- Job: the stiff back of a powered leg orthosis. It passes the hip drive's torque to the harness and carries the electronics and a hand lever's support.
- Datum: front face, the wearer's middle plane, hip-axis height. Sizes in mm.
- Hip brackets bear on outward faces 88 each side of the middle: M5, 16.5 behind the front face, at heights 125 and 215.
- Lever supports bear on the same faces: M5, 16.5 behind, at 475 and 520.
- Behind: a control box 165 wide, M3 at ±30 (height 102) and at 0, ±43 (heights 181 and 235); a battery case, M3 at ±50 (371 and 433).
- In front: harness bars, M4 pairs 16 apart at ±71, centred at 222, 320 and 455.
- A cable clip on the right face: M4, 16.5 behind, at 410.
- Loads about the side-to-side axis: 60 N m at the brackets, 80 N m at the lever supports.
- Worn indoors, against sweat. 2 a year.

The two moments decide the shape. A flat 1.9 mm sheet 176 mm wide has a modulus of 106 mm³ and would see 566 MPa at 60 N m. I bend a 24 mm flange back along each side, which also gives the brackets and lever supports their faces.

Beside the upper bracket bolt, where harness holes weaken the web too, the section keeps about 350 mm³, so 60 N m makes about 170 MPa against a yield of 240 if both flanges share it. At the lever's lower bolts 80 N m makes about 200 MPa on the same terms. One flange may take more than half, so both spots are to be tested.

The sheet is 6061-T6, laser-cut and bent on the brake. This temper cracks in tight bends, so the inside radius is three thicknesses, 5.7 mm. Four windows 124 mm wide lighten the web between the rows of fasteners and leave 26 mm at each side for the harness bars. Clinch nuts give full threads in thin sheet. The cut edges are broken by 0.3 mm, since hands and cloth meet them.

CAD program (FreeCAD, mm):

```python
"""Back plate."""

import FreeCAD as App
import Part
from FreeCAD import Vector

EDGE = 0.3
CLEAR = {2.5: 2.9, 3: 3.4, 4: 4.5, 5: 5.5}
CLINCH_HOLE = 4.2
CLINCH_HOLE_M4 = 5.4
CLINCH_HOLE_M5 = 6.4
SHEET = 1.9
FORE = Vector(1, 0, 0)
AFT = Vector(-1, 0, 0)
RIGHT = Vector(0, -1, 0)
CLAMP_BAR_SCREWS = (-8, 8)
BAND_Z = 137
BACK_W, BACK_FROM, BACK_TO, BACK_FLANGE = 176, 96, 533, 24
BACK_WINDOWS, WINDOW_W = ((140, 56), (208, 40), (305, 106), (478, 70)), 124
BRACKET_BOLTS = (-12, 78)
TRAY_SCREWS = [(y, 102) for y in (-30, 30)]  # with the amplifiers' screws they hold the control box
CROSS_X = -16.5
CHEEK_SCREWS = (475, 520)
FLANGE_CLIP_Z = 410
HARNESS_Y, STAY_BAR_ZS = 71, (320, 455)
WAIST_Z = 222
BOX_H = 165
BOX_Z = 150
AMPLIFIER_Y = 58
AMPLIFIER_XS = (43, 0, -43)
AMPLIFIER_SCREWS = (-27, 27)
BATTERY_Z = 402
CASE_SCREWS = [(x, y) for x in (-50, 50) for y in (-31, 31)]


def drill(shape, patterns):
    """Cuts patterns of holes (points, along, d, depth) in a shape."""
    return shape.cut([Part.makeCylinder(d / 2, depth, Vector(*point), along) for points, along, d, depth in patterns for point in points])


def cut_edges(sheet, thickness, height):
    """The square edges between a sheet's faces and its cuts, without the full-height lines of its bends."""
    return [e for e in sheet.Edges if abs(e.Length - thickness) > 0.001 and abs(e.Length - height) > 0.001]


def bent_block(width, edge, web, radius):
    """A block from BACK_FROM to BACK_TO with its two upright edges at the web rounded."""
    height = BACK_TO - BACK_FROM
    block = Part.makeBox(web - edge, width, height, Vector(edge, -width / 2, BACK_FROM))
    return block.makeFillet(radius, [e for e in block.Edges if abs(e.CenterOfMass.x - web) < 0.001 and abs(e.Length - height) < 0.001])


STAY_SCREWS = [(y, z + x) for y in (-HARNESS_Y, HARNESS_Y) for z in STAY_BAR_ZS for x in CLAMP_BAR_SCREWS]
WAIST_SCREWS = [(y, WAIST_Z + x) for y in (-HARNESS_Y, HARNESS_Y) for x in CLAMP_BAR_SCREWS]
AMPLIFIER_HOLES = [(AMPLIFIER_Y + y, BOX_H / 2 - x) for x in AMPLIFIER_XS for y in AMPLIFIER_SCREWS]
BACK_NUTS = [(0, z - BOX_H / 2, BOX_Z + y) for y, z in AMPLIFIER_HOLES] + [(0, y, BATTERY_Z + z) for y, z in CASE_SCREWS] + [(0, y, z) for y, z in TRAY_SCREWS]
PAD_NUTS, CLIP_NUT = [(-SHEET, y, z) for y, z in STAY_SCREWS + WAIST_SCREWS], [(CROSS_X, SHEET - BACK_W / 2, FLANGE_CLIP_Z)]
brushed = True

plate = bent_block(BACK_W, -BACK_FLANGE, 0, 4 * SHEET).cut(bent_block(BACK_W - 2 * SHEET, -BACK_FLANGE, -SHEET, 3 * SHEET))
plate = plate.makeFillet(5, [e for e in plate.Edges if abs(e.CenterOfMass.x + BACK_FLANGE) < 0.001 and abs(e.Length - SHEET) < 0.001])

for z, height in BACK_WINDOWS:
    window = Part.makeBox(SHEET, WINDOW_W, height, Vector(-SHEET, -WINDOW_W / 2, z - height / 2))
    window = window.makeFillet(16, [e for e in window.Edges if abs(e.Length - SHEET) < 0.001])
    plate = plate.cut(window)

if brushed:
    plate = plate.makeChamfer(EDGE, cut_edges(plate, SHEET, BACK_TO - BACK_FROM))

plate = drill(plate, [
    ([(CROSS_X, BACK_W / 2, BAND_Z + z) for z in BRACKET_BOLTS], RIGHT, CLINCH_HOLE_M5, BACK_W),
    (BACK_NUTS, AFT, CLINCH_HOLE, SHEET),
    (PAD_NUTS, FORE, CLINCH_HOLE_M4, SHEET),
    ([(CROSS_X, BACK_W / 2, z) for z in CHEEK_SCREWS], RIGHT, CLEAR[5], BACK_W),
    (CLIP_NUT, RIGHT, CLINCH_HOLE_M4, SHEET),
])

result = plate
Part.show(result)
```
